- Goes on both ends of each of a motor's nine separate stator teeth: guides the wire round the end and insulates it.
- Datum: motor axis, tooth centre-line, stack end. The tooth is 3.5 mm wide from 10.9 to 15.2 out, with a 0.8 mm hole at 15.4.
- Film liners, 0.25 thick, stand 1.8 mm out of the stack along both sides.
- The coil, 0.2 mm wire, builds up 1.7 mm at its inner end and 3.05 at its outer end.
- At the rear a circuit board lies 6 mm from the stack. Two 0.4 mm square terminals per coil, 5 long, stand at 15.85 out and 2 to each side, ending 7.6 from the stack.
- Keep between 10.0 and 16.7 mm from the axis.
- Winding tension; up to 155 °C. 216,000 a year.

One moulding serves both ends, in glass-filled, flame-retardant PA6. The front one simply leaves its terminal holes empty.

The bridge is 3.46 mm wide, a hair under the tooth, so the liners lap its sides. It is 2.4 mm high: 1.8 straight for the film, then 0.6 mm radii, three wire diameters, for the turns.

Two walls keep the coil in place. With 1.7 mm of winding on the bridge the inner end is 4.1 mm high, so the inner wall is 4.4. The outer wall is 5 mm, low enough for the coil's ends to cross it to the terminals. The winding's crown there reaches 5.45, still under the board, which rests on a 6 mm tower in the middle of the wall.

A 0.86 mm peg presses into the tooth's 0.8 mm hole until the coil locks the cap. The terminals' corners, 0.57 mm across, bite into round 0.5 mm holes.

The part in FreeCAD (millimetres):

```python
"""End cap."""

import math
import FreeCAD as App
import Part
from FreeCAD import Vector

STATOR_D = 36
TEETH = 9
BORE_D = 20
TOOTH_W = 3.5
SLOT_OPEN, SHOE_TIP = 1, 0.6
SHOE_AT, YOKE_AT = 10.9, 15.2  # ends of the tooth's shank
PEG_D, PEG_L, PEG_FIT = 0.8, 1.4, 0.06
CAP_PEG_AT = 15.4
LINER_OVER = 1.8
CAP_R, CAP_PLAY, CAP_DRAFT = 0.6, 0.02, 0.5
CAP_T = LINER_OVER + CAP_R
CAP_INNER = (10.1, 5.2, 4.4)  # wall over the shoe: inner radius, width, height
CAP_OUTER = (16.6, 8, 5)  # wall over the yoke: outer radius, width, height
CAP_TOWER = (2.4, 6)  # the board's seat: width and height
TERMINAL_AT = (15.85, 2)
TERMINAL_L = 5
TERMINAL_SEAT_D = 0.5
TERMINAL_FOOT = 2.6
TOOTH_PITCH = 360 / TEETH


def polar(r, angle):
    return (r * math.cos(math.radians(angle)), r * math.sin(math.radians(angle)))


def slope(angle):
    return math.tan(math.radians(angle))


TERMINALS = [(TERMINAL_AT[0], side * TERMINAL_AT[1]) for side in (-1, 1)]


def drafted(points, high, angle):
    """A prism on a convex, counterclockwise outline in XY that narrows by the draft angle."""
    low = [Vector(x, y, 0) for x, y in points]
    count = len(low)
    inward = []
    for i in range(count):
        along = low[(i + 1) % count] - low[i]
        inward.append(Vector(-along.y, along.x, 0).normalize())
    inset = high * slope(angle)
    top = []
    for i in range(count):
        a, b = inward[i - 1], inward[i]
        top.append(low[i] + (a + b) * (inset / (1 + a.dot(b))) + Vector(0, 0, high))
    outlines = [low[::-1], top]
    for i in range(count):
        j = (i + 1) % count
        outlines.append([low[i], low[j], top[j], top[i]])
    faces = [Part.Face(Part.makePolygon(o + [o[0]])) for o in outlines]
    return Part.makeSolid(Part.makeShell(faces))


def drafted_cone(r, high, angle):
    """A cone about the bore's axis, with its seam away from the tooth."""
    cone = Part.makeCone(r, r + high * slope(angle), high)
    return cone.rotated(Vector(0, 0, 0), Vector(0, 0, 1), 180)


def tooth_corners():
    """One side of a tooth, from the bore to the yoke's inner end."""
    turn = TOOTH_PITCH / 2
    edge = lambda r: polar(r, turn - math.degrees(math.asin(SLOT_OPEN / 2 / r)))
    return [edge(BORE_D / 2), edge(BORE_D / 2 + SHOE_TIP), (SHOE_AT, TOOTH_W / 2), (YOKE_AT, TOOTH_W / 2), (YOKE_AT, YOKE_AT * slope(turn))]


def cap_walls():
    """The inner wall, and the outer wall with its tower; they stand behind the liners."""
    (x1, y1), (x2, y2) = [(x - CAP_PLAY, y) for x, y in tooth_corners()[1:3]]
    r, width, high = CAP_INNER
    side = width / 2
    x_side = x1 + (x2 - x1) * (y1 - side) / (y1 - y2)
    plan = [(0, -side), (x_side, -side), (x2, -y2), (x2, y2), (x_side, side), (0, side)]
    inner = drafted(plan, high, CAP_DRAFT).cut(drafted_cone(r, high, CAP_DRAFT))

    blocks = []
    start, end = YOKE_AT + CAP_PLAY, STATOR_D / 2
    for width, high in (CAP_OUTER[1:], CAP_TOWER):
        side = width / 2
        plan = [(start, -side), (end, -side), (end, side), (start, side)]
        blocks.append(drafted(plan, high, CAP_DRAFT))
    outer = blocks[0].fuse(blocks[1]).removeSplitter()
    outer = outer.common(drafted_cone(CAP_OUTER[0], CAP_TOWER[1], -CAP_DRAFT))
    return [inner, outer]


def peg():
    pin = Part.makeCylinder((PEG_D + PEG_FIT) / 2, PEG_L, Vector(0, 0, -PEG_L))
    tip = [e for e in pin.Edges if e.CenterOfMass.z < -PEG_L + 0.01]
    return pin.makeChamfer(0.15, tip)


def make_end_cap():
    """Its bridge is as wide as the tooth, so that the liners lap it; the rear one takes the coil's two terminals."""
    half, start = TOOTH_W / 2 - CAP_PLAY, SHOE_AT - 0.4
    bridge = Part.makeBox(YOKE_AT + 0.4 - start, 2 * half, CAP_T, Vector(start, -half, 0))
    rounded = [e for e in bridge.Edges if e.CenterOfMass.z > CAP_T - 0.01 and abs(e.CenterOfMass.y) > half - 0.01]
    bridge = bridge.makeFillet(CAP_R, rounded)
    pin = peg().translated(Vector(CAP_PEG_AT, 0, 0))  # into the tooth
    cap = bridge.multiFuse(cap_walls() + [pin]).removeSplitter()
    for x, y in TERMINALS:
        cap = cap.cut(Part.makeCylinder(TERMINAL_SEAT_D / 2, TERMINAL_L, Vector(x, y, TERMINAL_FOOT)))
    return cap.removeSplitter()


result = make_end_cap()
Part.show(result)
```
